The vane of a small air actuator needs its seal. It swings through 190 degrees at up to 22 rad/s and must keep up to 0.7 MPa on one side from leaking past the vane's edges or the hub's ends.

Datum is the shaft axis and the chamber's mid-plane. The chamber is 21.4 mm across and 14.5 long, with 1.5 mm corner radii. The hardened steel vane is 2 mm thick, 12 long and reaches 9.3 mm from the axis, with 4.2 mm root radii. It has three 2 mm cross holes at radius 5.8, 3.5 apart. Its hub is 7 mm across and 12 long, on a 5 mm shaft.

A fixed stopper's seal rubs on the hub's round, which must stay bare away from the vane. At either end of the stroke the stopper comes within 2.6 mm of the vane's mid-plane. Air carries oil mist, and the chamber is greased for life. We make 4,000 a year.

Air pushes on the vane with about 73 N, enough to peel off a loose seal, so this one is moulded straight onto the primed steel. The rubber also runs through the three cross holes and joins both faces. Nitrile of 60 Shore A stands the oil and grease.

The coat is 4 mm thick overall, 1 mm on each face of the vane. That leaves 0.6 mm to the stopper at the stroke's ends. The coat stays 0.3 mm short of the chamber walls, and along the vane only a lip 1 mm wide touches them, to keep friction down. The lip's edges are chamfered to a crest 0.3 mm wide.

The lip is moulded 0.2 mm oversize all round. At the vane's tip there is 1.6 mm of rubber beyond the steel, so the squeeze is an eighth. A ring of rubber on each end of the hub presses on the chamber's floors in the same way, while the hub's round stays bare.

The model, in build123d:

```python
"""Vane seal. Nitrile rubber of 60 Shore A, cured on the primed vane and through its holes; drawn unsqueezed, and squeezed by an eighth.

Z runs along the shaft's axis, and the chamber's mid-plane lies at z = -1.25. The vane points to -Y.
"""

from collections import namedtuple
from math import radians, tan
from build123d import *

EDGE, LEAD_IN = 0.3, 0.5
RING_FIT = 0.005
SLIP = 0.03
DRAFT = 0.6
CHAMBER_D, CHAMBER_REAR_Z, CHAMBER_FRONT_Z = 21.4, -8.5, 6
CHAMBER_L = CHAMBER_FRONT_Z - CHAMBER_REAR_Z
CHAMBER_MID_Z = (CHAMBER_FRONT_Z + CHAMBER_REAR_Z) / 2
CHAMBER_CORNER = 1.5
LIP_SQUEEZE = 0.2
SEAT_OFFSET = 2.5
Bearing = namedtuple("Bearing", "bore outside width inner_rim outer_rim")
SHAFT_BEARING = Bearing(5, 13, 4, 7.6, 8.1)
BOSS_Z = CHAMBER_REAR_Z - SEAT_OFFSET - SHAFT_BEARING.width
SHAFT_D, SHAFT_REAR_Z, SHAFT_FRONT_Z = SHAFT_BEARING.bore, -24.5, 30
SHAFT_TIP_D, SHAFT_TIP_ANGLE = 2.6, 25  # a cone on the shaft's front end, which opens an O-ring as the shaft enters it
FLAT_Y, REAR_FLAT_Z, FRONT_FLAT_Z = 2, -19, 19
FLAT_RUN_OUT = 3  # the radius in which the shaft's flats end, so that an O-ring slides up it unharmed
HUB_D, VANE_L, VANE_T, VANE_R, VANE_ROOT_R = 7, 12, 2, 9.3, 4.2
HUB_REAR_Z = CHAMBER_MID_Z - VANE_L / 2
ANCHORS, ANCHOR_D, ANCHOR_R, ANCHOR_PITCH = 3, 2, 5.8, 3.5  # holes through which the rubber joins both sides of the vane
COAT_T, COAT_GAP, SEAL_LIP_W, SEAL_LIP_EDGE = 4, 0.3, 1, 0.35


def lean(length, angle=DRAFT):
    return length * tan(radians(angle))


def bevelled(corners):
    """A turned profile as (radius, z), from corners (diameter, z) or (diameter, z, chamfer)."""
    spots = [Vector(corner[0] / 2, corner[1]) for corner in corners]
    points = []
    for k, (corner, spot) in enumerate(zip(corners, spots)):
        points += [spot + (spots[k + side] - spot).normalized() * corner[2] for side in (-1, 1)] if corner[2:] else [spot]
    return [(point.X, point.Y) for point in points]


def outline(points, plane=Plane.XZ):
    return plane * Face(Wire.make_polygon(points))


def chamber_shape(grow=0):
    with BuildPart() as chamber:
        with Locations((0, 0, CHAMBER_MID_Z)):
            Cylinder(CHAMBER_D / 2 + grow, CHAMBER_L + 2 * grow)
        fillet(chamber.edges().filter_by(GeomType.CIRCLE), CHAMBER_CORNER + grow)
    return chamber.part


def lip_outline(root, way):
    """A seal's unsqueezed outline through the axis, from the radius root to the bore, above (1) or below (-1)."""
    tip = CHAMBER_D / 2 + LIP_SQUEEZE
    with BuildSketch(Plane.YZ) as lip:
        with Locations((way * (root + tip) / 2, CHAMBER_MID_Z)):
            Rectangle(tip - root, CHAMBER_L + 2 * LIP_SQUEEZE)
        fillet([v for v in lip.vertices() if abs(v.X) > CHAMBER_D / 2], CHAMBER_CORNER + LIP_SQUEEZE)
    return lip.sketch


def vane_outline(stock=0):
    with BuildSketch() as vane:
        Circle(HUB_D / 2 + stock)
        Rectangle(VANE_T + 2 * stock, VANE_R, align=(Align.CENTER, Align.MAX))
        fillet([v for v in vane.vertices() if -HUB_D < v.Y < -EDGE], VANE_ROOT_R - stock)
    return vane.sketch


def make_vane_shaft(stock=0):
    """Shaft, hub and vane in one piece; with stock, as cast. It slides in its bearings, so the vane centres itself."""
    vane, end, journal = vane_outline(stock), SHAFT_D - SLIP + 2 * stock, SHAFT_D - RING_FIT + 2 * stock
    cone_z = SHAFT_FRONT_Z - (end - SHAFT_TIP_D) / 2 / lean(1, SHAFT_TIP_ANGLE)
    with BuildPart() as shaft:
        revolve(outline(bevelled([
            (0, SHAFT_REAR_Z), (end, SHAFT_REAR_Z, LEAD_IN + stock), (end, BOSS_Z - LEAD_IN), (journal, BOSS_Z), (journal, CHAMBER_MID_Z),
            (end, CHAMBER_MID_Z), (end, cone_z), (SHAFT_TIP_D, SHAFT_FRONT_Z), (0, SHAFT_FRONT_Z)])), Axis.Z)
        extrude(Plane.XY.offset(HUB_REAR_Z) * vane, VANE_L, dir=(0, 0, 1))
        with BuildSketch(Plane.YZ):
            with Locations((-ANCHOR_R, CHAMBER_MID_Z)), GridLocations(0, ANCHOR_PITCH, 1, ANCHORS):
                Circle(ANCHOR_D / 2)
        extrude(amount=HUB_D / 2, both=True, mode=Mode.SUBTRACT)
        if not stock:
            with BuildSketch(Plane.YZ):
                for z, side in ((REAR_FLAT_Z, Align.MAX), (FRONT_FLAT_Z, Align.MIN)):
                    with Locations((FLAT_Y + FLAT_RUN_OUT, z)):
                        Circle(FLAT_RUN_OUT)
                        Rectangle(2 * FLAT_RUN_OUT, VANE_L, align=(Align.CENTER, side))
            extrude(amount=SHAFT_D, both=True, mode=Mode.SUBTRACT)
    return shaft.part


def vane_seal_envelope():
    """The rubber's outside: a coat on the vane, a lip round it, and a ring on each end of the hub."""
    lip, room = lip_outline(0, -1), chamber_shape(-COAT_GAP)
    with BuildPart() as coat:
        add(room)
        Box(COAT_T, CHAMBER_D, 2 * CHAMBER_L, align=(Align.CENTER, Align.MAX, Align.CENTER), mode=Mode.INTERSECT)
    with BuildPart() as rubber:
        extrude(lip, SEAL_LIP_W / 2, both=True)
        chamfer([e for e in rubber.edges() if abs(e.center().X) > SEAL_LIP_EDGE and e.center().Y < -EDGE], SEAL_LIP_EDGE)
        with Locations((0, 0, CHAMBER_MID_Z)):
            Cylinder(HUB_D / 2, CHAMBER_L + 2 * LIP_SQUEEZE)
        add(coat.part)
    return rubber.part


envelope, shaft = vane_seal_envelope(), make_vane_shaft()
with BuildPart() as seal:
    add(envelope)
    add(shaft, mode=Mode.SUBTRACT)

result = seal.part
```
